- The fixed jaw of a hand bender. It holds upright tooling pins at both ends while a lever arm turns inside it.
- Datum: pivot axis, x = 0; x runs back along the jaw.
- Pins of 14.6 mm drop through at x = 0 and at x = 33, 53, 73, 93 and 113. They must need no ground fit.
- A 10.5 mm hole also runs through both sides at x = 16.5, as it does in the arm.
- The arm is 69.5 mm high and swings about x = 0.
- At x = 135 an M10 bolt clamps the jaw over a spacer 71.5 mm long and 22 mm across. The same bolt and two screws through the ring hold the lower side on a pedestal, 6 mm clear of it.
- An 8 mm thick steel ring is joined for good to both edges of the lower side, from about x = 71 to 96. The arm slides across ring and jaw.
- Load: a 400 N m couple between the pivot pin and one other pin, shared by upper and lower sides.
- Oily indoor workshop; 3,000 a year.

Pins held at both ends call for two legs in line, so one strap of S355 is laser-cut and bent into a U. It is 88 mm high and 72 mm inside, which clears the arm and lets the spacer slide in with 0.5 mm to spare before painting.

The strap is 44 x 8 mm. Each leg takes 200 N m, which at a 15 mm hole gives 200,000 / 2,479 mm³ = 81 MPa. The crown is also twisted and is the place to prove on a first article. If it alone carried the upper leg's 200 N m, it would see 200,000 / (0.295 x 44 x 8²) = 241 MPa in shear, over the 205 MPa at which S355 yields. The bolt must therefore be kept tight, so that the spacer takes a share. The 8 mm thickness matches the ring, so the arm slides over a flush face.

The holes are drilled through both legs in one pass after welding, which keeps them in line. The bend starts at x = 161, leaving the spacer a flat seat. The legs taper to a 17 mm radius round the pivot.

The part in FreeCAD (millimetres):

```python
"""Fixed yoke."""

import math
import FreeCAD as App
import Part
from FreeCAD import Vector

STRAP_T, STRAP_W, YOKE_L = 8, 44, 205
TIP_R, TAPER_L, TAPER_R = 17, 30, 150
PIN_HOLE, FIRST_HOLE, HOLE_PITCH = 15, 33, 20
SMALL_HOLE, SMALL_X = 10.5, 16.5
HEAD_H, HEAD_HOLES = 88, 5
ARM_HOLES = 6
BOLT_X = 135
SPACER_BORE = 10.5
HOLE_X = [FIRST_HOLE + i * HOLE_PITCH for i in range(ARM_HOLES)]


def polar(r, angle):
    return r * math.cos(math.radians(angle)), r * math.sin(math.radians(angle))


def pin_holes(count):
    """(x, diameter) of the holes that run in line through both legs of a yoke."""
    return [(0, PIN_HOLE), (SMALL_X, SMALL_HOLE), *[(x, PIN_HOLE) for x in HOLE_X[:count]]]


HEAD_DRILLED = [*pin_holes(HEAD_HOLES), (BOLT_X, SPACER_BORE)]


def leg(length):
    """A yoke's leg, tapering to a round tip about the end hole."""
    half = STRAP_W / 2
    taper = math.degrees(math.atan2(half, TAPER_L) - math.asin(TIP_R / math.hypot(TAPER_L, half)))
    x, y = polar(TIP_R, 90 + taper)
    sides = Part.makePolygon([
        Vector(x, -y, 0),
        Vector(TAPER_L, -half, 0),
        Vector(length, -half, 0),
        Vector(length, half, 0),
        Vector(TAPER_L, half, 0),
        Vector(x, y, 0),
    ])
    tip = Part.Arc(Vector(x, y, 0), Vector(-TIP_R, 0, 0), Vector(x, -y, 0)).toShape()
    blank = Part.Face(Part.Wire(sides.Edges + [tip])).extrude(Vector(0, 0, STRAP_T))
    corners = [e for e in blank.Edges if all(abs(v.X - TAPER_L) < 0.01 for v in e.Vertexes)]
    return blank.makeFillet(TAPER_R, corners)


height = HEAD_H
holes = HEAD_DRILLED

bend_x = YOKE_L - height / 2
lower_leg = leg(bend_x)
upper_leg = lower_leg.translated(Vector(0, 0, height - STRAP_T))
section = Part.Face(Part.makePolygon([
    Vector(bend_x, -STRAP_W / 2, 0),
    Vector(bend_x, STRAP_W / 2, 0),
    Vector(bend_x, STRAP_W / 2, STRAP_T),
    Vector(bend_x, -STRAP_W / 2, STRAP_T),
    Vector(bend_x, -STRAP_W / 2, 0),
]))
bend = section.revolve(Vector(bend_x, 0, height / 2), Vector(0, -1, 0), 180)
strap = lower_leg.fuse(bend).fuse(upper_leg).removeSplitter()
for x, d in holes:
    strap = strap.cut(Part.makeCylinder(d / 2, height, Vector(x, 0, 0)))

result = strap
Part.show(result)
```
